This is the middle housing of a 600 W servo motor, 3,000 a year; it holds the stator and carries away its heat. All stations run from its front face. The end shields close it at 0 and 77 mm, with spigots of 70 mm (4.3 long) in front and 72 mm (4.5 long) behind, drawn together by four M4 screws at ±34.5, ±20 mm from the axis. The motor's M6 mounting screws go in from behind, along the frame's four corners, on the diagonals 45 mm from the axis; their 10 mm heads end 3 mm behind the front face. The stator, 72.07 to 72.16 mm across, must sit tight from 17.5 to 62.5 mm under 5.7 N m. On one side, 39 mm from the axis, lies a wire outlet 23 mm wide with a flat gasket: two M2.5 screws at 64.2 mm, ±6 across, a 6.5 mm wire bush with a sunk head at 69 mm, and a 3 mm torque pin at 57 mm, 9 across.

The section is the same from end to end and has to shed heat, so I extrude it in 6063-T6. A casting would need draft, 1.3 mm a side at 1° over 77 mm.

Four raised bands 48 mm wide surround the bore, and two of them carry the 4.5 mm screw holes along their full length. Between the bands the outside drops to a radius of 38.75 mm; the M6 heads reach in to 40 mm, so they clear it by 1.25 mm. The flats stand 39 mm from the axis, which leaves 3 mm of wall over the stator. Cooling grooves go down to a radius of 38.3 mm and leave 2.3 mm. The outlet's side has only one groove each side of its middle, so the gasket lies on a plain land 26 mm wide.

The bore steps from 70 to 72 mm at 17.5 mm, and this shoulder stops the stator. A 72 K7 seat makes the stator 0.06 to 0.18 mm tight. Both ends have a lead-in for the O-rings. The pin's hole is 0.02 mm under size, so the pin presses in.

The model, in build123d:

```python
"""Frame. Its front face is z = 0; names that end in _Y are stations from the motor's flange face, FRAME_Y ahead of it."""

import math
from build123d import *

LEAD_IN = 0.5
CLEAR = {2: 2.4, 2.5: 2.9, 3: 3.4, 4: 4.5, 6: 6.6}
FRAME_Y, FRAME_L, FRAME_W, BAND_W, BAND_R, WAIST_D, WAIST_R = 11, 77, 78, 48, 2.5, 77.5, 3
FLUTE_W, FLUTE_AT, FLUTE_FLOOR_D = 2.5, (9.4, 14.3, 19.2), 76.6
TIE_X = 34.5
TIE_Z = 20
FRONT_SEAT_D = 70
STATOR_D = 72
WIRE_Y, WIRE_HOLE_D, BUSH_SINK_D, BUSH_SINK, OUTLET_SCREW_Y, OUTLET_SCREW_Z = 80, 6.5, 7.5, 0.8, 75.2, 6  # the screws' tips are the stack's rear stop
PIN_Y = 68
PIN_Z = 9
PIN_D = 3
PIN_PRESS = 0.02
STACK_Y = 28.5


def tan(angle):
    return math.tan(math.radians(angle))


TIE_HOLES = [(i * TIE_X, j * TIE_Z) for i, j in ((1, 1), (-1, 1), (-1, -1), (1, -1))]


def half_section(points):
    """A turned outline from (radius, z) points; a third number rounds that corner."""
    with BuildSketch(Plane.XZ) as section:
        Polygon(*[p[:2] for p in points], align=None)
        for r, z, corner in (p for p in points if len(p) == 3):
            fillet(section.vertices().sort_by_distance((r, z, 0))[0], corner)
    return section.sketch


def cross_outline(width, corner, z=0):
    """Four raised bands round a waist: the outline that frame and shields share."""
    with BuildSketch(Plane.XY.offset(z)) as outline:
        Rectangle(width, BAND_W)
        Rectangle(BAND_W, width)
        Circle(WAIST_D / 2)
        corners = outline.vertices().group_by(lambda v: round(math.hypot(v.X, v.Y), 2))
        fillet(corners[-1], corner)
        fillet(outline.vertices().group_by(lambda v: round(math.hypot(v.X, v.Y), 2))[0], WAIST_R)
    return outline.sketch


def frame_section():
    """The extruded section: three flutes each side of a plain middle; beside the tie screws one, which leaves the outlet's gasket a plain land."""
    with BuildSketch() as flutes:
        with Locations(*[(s * x, 0) for x in FLUTE_AT for s in (1, -1)]):
            Rectangle(FLUTE_W, 2 * FRAME_W)
        with Locations(*[(0, s * FLUTE_AT[1]) for s in (1, -1)]):
            Rectangle(2 * FRAME_W, FLUTE_W)
        Circle(FLUTE_FLOOR_D / 2, mode=Mode.SUBTRACT)
    outline = cross_outline(FRAME_W, BAND_R)
    with BuildSketch() as section:
        add(outline)
        add(flutes.sketch, mode=Mode.SUBTRACT)
        with Locations(*TIE_HOLES):
            Circle(CLEAR[4] / 2, mode=Mode.SUBTRACT)
    return section.sketch


FRAME_BORE = [(FRONT_SEAT_D / 2 + LEAD_IN, 0), (FRONT_SEAT_D / 2, LEAD_IN / tan(30)), (FRONT_SEAT_D / 2, STACK_Y - FRAME_Y), (STATOR_D / 2, STACK_Y - FRAME_Y),
              (STATOR_D / 2, FRAME_L - LEAD_IN / tan(30)), (STATOR_D / 2 + LEAD_IN, FRAME_L)]

with BuildPart() as frame:
    extrude(frame_section(), FRAME_L)
    revolve(half_section([(0, 0), *FRAME_BORE, (0, FRAME_L)]), Axis.Z, mode=Mode.SUBTRACT)
    with BuildSketch(Plane.YZ):
        with Locations((0, WIRE_Y - FRAME_Y)):
            Circle(WIRE_HOLE_D / 2)
        with Locations(*[(s * OUTLET_SCREW_Z, OUTLET_SCREW_Y - FRAME_Y) for s in (1, -1)]):
            Circle(2.5 / 2)
        with Locations((PIN_Z, PIN_Y - FRAME_Y)):
            Circle((PIN_D - PIN_PRESS) / 2)
    extrude(amount=FRAME_W, mode=Mode.SUBTRACT)
    with Locations(Plane.YZ.offset(FRAME_W / 2)), Locations((0, WIRE_Y - FRAME_Y)):
        Hole(BUSH_SINK_D / 2, BUSH_SINK)

result = frame.part
```
